Four of these carry a drone's spray tank, which weighs 11 kg when full. Each is clamped under the frame by an upright M4 screw, 129 mm from the tank's axis, between washers 12 mm in diameter; on one of the four, a flat bracket replaces the lower washer. The tank offers a flat boss facing outwards, 142 mm from its axis, with an M5 thread 29.8 mm below the clamped face. The boss stands in a pocket 46 mm wide, whose floor is 50.8 mm below that face. The tank's moulded size varies by 1%. They are not evenly spaced, so a hard landing at about 12 g puts up to 430 N downwards on one. Crop chemicals and rinse water run over them. The yearly need is 400.

The two screws are at right angles, so the simplest part is an angle strip, laser-cut and bent once. It is 24 mm wide and 2.5 mm thick, with a 2.5 mm inside bend.

The weak place is the flat leg between the washer's edge and the bend. The lever there is about 8 mm, or 10 mm with the largest tank, so 430 N gives up to 4.3 N m on a 25 mm³ section, about 170 MPa. Stainless 304 yields above 200 MPa and needs no paint against chemicals.

One per cent of the 142 mm radius is 1.4 mm. The M4 hole is therefore a slot that allows 1.5 mm each way, and it stays wholly under the washers. The M5 hole is a plain 5.5 mm, so the strip sits flat on its boss. Both legs end 9 mm beyond their screws, which keeps the lower end about 12 mm off the pocket's floor.

The part in OpenSCAD (millimetres):

```openscad
// Tank hanger. Its top face is Z = 0, and X runs out from the tank's axis.

$fn = 96;

M4_CLEAR = 4.5;
M5_CLEAR = 5.5;
ARM_Z = 570;
PLATE_T = 2;
SEAT_H = 50;
POST_L = 30;
POST_R = 129;
POST_SLEEVE = [6, 4.2, 2.2];
LOWER_Z = ARM_Z - SEAT_H / 2 - PLATE_T;
HANG_Z = LOWER_Z - POST_L - POST_SLEEVE[2];
POCKET_R = 131;
TANK_BOSS_L = 11;
HANGER_W = 24;
HANGER_T = 2.5;
HANGER_BEND = 2.5;
HANGER_SCREW_Z = 480;
HANGER_END = 9;
HANGER_FLOAT = 1.5;  // a slot takes up the tank's 1%
WIDE_WASHER = [12, 4.3, 1];  // ISO 7093 M4
HANGER_FACE = POCKET_R + TANK_BOSS_L;
HANGER_Z = HANG_Z - WIDE_WASHER[2];

screw = HANGER_SCREW_Z - HANGER_Z;
outside = HANGER_FACE + HANGER_T;
bend = [HANGER_FACE - HANGER_BEND, -HANGER_T - HANGER_BEND];
eps = 0.01;

// Points of a quarter turn or other arc, from angle a to angle b.
function arc(centre, r, a, b, steps = $fn / 4) =
    [for (i = [0:steps]) let (t = a + (b - a) * i / steps) centre + r * [cos(t), sin(t)]];

// A cylinder along Z.
module rod(diameter, start, end) {
    translate([0, 0, min(start, end)])
        cylinder(d = diameter, h = abs(end - start));
}

module side() {
    polygon(concat(
        [[POST_R - HANGER_END, -HANGER_T], [POST_R - HANGER_END, 0]],
        arc(bend, HANGER_BEND + HANGER_T, 90, 0),
        [[outside, screw - HANGER_END], [HANGER_FACE, screw - HANGER_END]],
        arc(bend, HANGER_BEND, 0, 90)
    ));
}

module hanger() {
    difference() {
        rotate([90, 0, 0])
            linear_extrude(height = HANGER_W, center = true)
                side();

        hull()
            for (x = [-HANGER_FLOAT, HANGER_FLOAT])
                translate([POST_R + x, 0, 0])
                    rod(M4_CLEAR, -HANGER_T - eps, eps);

        translate([0, 0, screw])
            rotate([0, 90, 0])
                rod(M5_CLEAR, HANGER_FACE - eps, outside + eps);
    }
}

hanger();
```
